Design the body of a mower's drive wheel, which carries a soft toothed ring on each face. Take the wheel's inner face as datum. The two rings lie on faces 32 mm apart, cover radii from 102 to 125 mm, and each has 14 sockets on a 111 mm radius, 1.5 mm deep and 9.6 mm wide, with a 3.5 mm screw in each. At the centre a steel drive insert sits from 26 to 46 mm out: a hexagon 20 mm across flats for 16 mm, then a 15 mm round. It goes in from the inner side, and a 17 mm washer under an M6 bolt clamps it from outside. The axle's fixed flange, 46 mm across, ends level with the datum, and a 15 mm shaft runs on from it to the insert. The wheel passes 15 N m at peak and takes knocks of 400 N. It runs in wet grass and mud, which must not pack inside it. Yearly need: 6,000.

Torque enters through a small hexagon and leaves at 111 mm radius, so the piece is a stiff disc with a deep hub. Glass-filled nylon takes the hexagon's pressure and the knocks, and moulding gives ribs and posts in one shot.

The disc is 242 mm across with a 3 mm back. Fourteen ribs, tall and low in turn, run from hub to posts; the tall ones climb the hub's nose, where the bolt pulls. On the inner side the hub is hollow, 68 mm wide and 18 mm deep, so that it turns clear of the axle's flange. Each rib ends at a post that stands 1.5 mm proud of both faces and enters the rings' sockets. The posts therefore carry the drive, 15 / 0.111 = 135 N shared among them, and the screws only hold the rings on. Pilot holes from both ends take those screws.

The hexagon is 0.06 mm under size for a press fit, with a lead-in. Fourteen slots, 5 mm wide, near the rim let mud out.

The model, in build123d:

```python
"""Wheel dish."""

import math
from build123d import *

DISH_R = 121
POSTS = 14
POST_R = 111
POST_H = 32
RING_SOCKET = 1.5
INSERT_AT, INSERT_HEX, INSERT_HEX_L, INSERT_D, INSERT_L = 26, 20, 16, 15, 20
INSERT_PRESS = 0.06


def tan(degrees):
    return math.tan(math.radians(degrees))


def peg(at, d, tip, root, draft=0.6):
    """A boss or core pin along z: d across at its tip, wider toward its root."""
    h = abs(root - tip)
    plane = Plane((at[0], at[1], tip), z_dir=(0, 0, root - tip))
    return Solid.make_cone(d / 2, d / 2 + h * tan(draft), h, plane) if draft else Solid.make_cylinder(d / 2, h, plane)


def rib(a, b, t, tip, root, draft=0.6):
    """A rib from a to b in plan, t thick at its tip."""
    a, b = Vector(a[0], a[1], 0), Vector(b[0], b[1], 0)
    along = (b - a).normalized()
    across = Vector(-along.Y, along.X, 0)
    outline = lambda z, more: Wire.make_polygon([p + along * (way * more) + across * (side * (t / 2 + more)) + Vector(0, 0, z) for p, way, side in ((a, -1, -1), (b, 1, -1), (b, 1, 1), (a, -1, 1))])
    return Solid.make_loft([outline(tip, 0), outline(root, abs(root - tip) * tan(draft))], ruled=True)


def dish_rib(tall):
    """A rib of the dish along x. The tall ones run up the hub's nose."""
    start = [(12, 20), (12, 45), (15, 44), (24, 30), (38, 23), (62, 14)] if tall else [(36.5, 2), (36.5, 15), (62, 10)]
    with BuildPart() as web:
        with BuildSketch(Plane.XZ):
            Polygon(*start, (86, 12 if tall else 10), (96, 15), (102, POST_H - 1), (POST_R - 2.5, POST_H - 1), (POST_R - 2.5, 2), *([(37, 2), (36, 20)] if tall else []), align=None)
        extrude(amount=3, both=True)
        add(rib((0, 0), (POST_R, 0), 2, 46, 0), mode=Mode.INTERSECT)
    return web.part


web, nose, pilot = INSERT_AT + INSERT_HEX_L, INSERT_AT + INSERT_L, (INSERT_D - INSERT_PRESS) / 2
with BuildPart() as dish:
    with BuildSketch(Plane.XZ):
        Polygon((36, 0), (DISH_R, 0), (DISH_R - 0.05, 3), (95.2, 3), (95, 7), (93, 7), (92.8, 3), (39, 3), (37.4, 19), (35.5, 21), (16, 21), (13.8, nose + 1), (12.6, nose + 4), (10.2, nose + 4),
                (10, nose), (pilot, nose), (pilot, web), (9, web), (9, INSERT_AT), (12.3, INSERT_AT), (12.6, 18), (34.2, 18), align=None)
    revolve(axis=Axis.Z)
    with BuildSketch(Plane.XY.offset(INSERT_AT)):
        RegularPolygon((INSERT_HEX - INSERT_PRESS) / 2, 6, major_radius=False)
    extrude(amount=INSERT_HEX_L, mode=Mode.SUBTRACT)
    add(peg((0, 0), INSERT_HEX - 0.6, INSERT_AT + 2.4, INSERT_AT, 45), mode=Mode.SUBTRACT)  # lead-in
    with BuildSketch():  # slots that let the mud out
        Circle(101.5)
        Circle(96.5, mode=Mode.SUBTRACT)
        with PolarLocations(100, POSTS):
            Rectangle(20, 14, mode=Mode.SUBTRACT)
    extrude(amount=3, mode=Mode.SUBTRACT)
    with PolarLocations(0, POSTS // 2):
        add(dish_rib(True))
    with PolarLocations(0, POSTS // 2, start_angle=360 / POSTS):
        add(dish_rib(False))
    with PolarLocations(POST_R, POSTS):
        add([peg((0, 0), 9.4, POST_H + RING_SOCKET, 2), peg((0, 0), 9.4, -RING_SOCKET, 0, 2), rib((0, 3), (0, 7.5), 2.2, POST_H, 2), rib((0, -3), (0, -7.5), 2.2, POST_H, 2)])
    with PolarLocations(POST_R, POSTS):
        add([peg((0, 0), 2.55, POST_H / 2, end) for end in (-RING_SOCKET - 1, POST_H + RING_SOCKET + 1)], mode=Mode.SUBTRACT)

result = dish.part
```
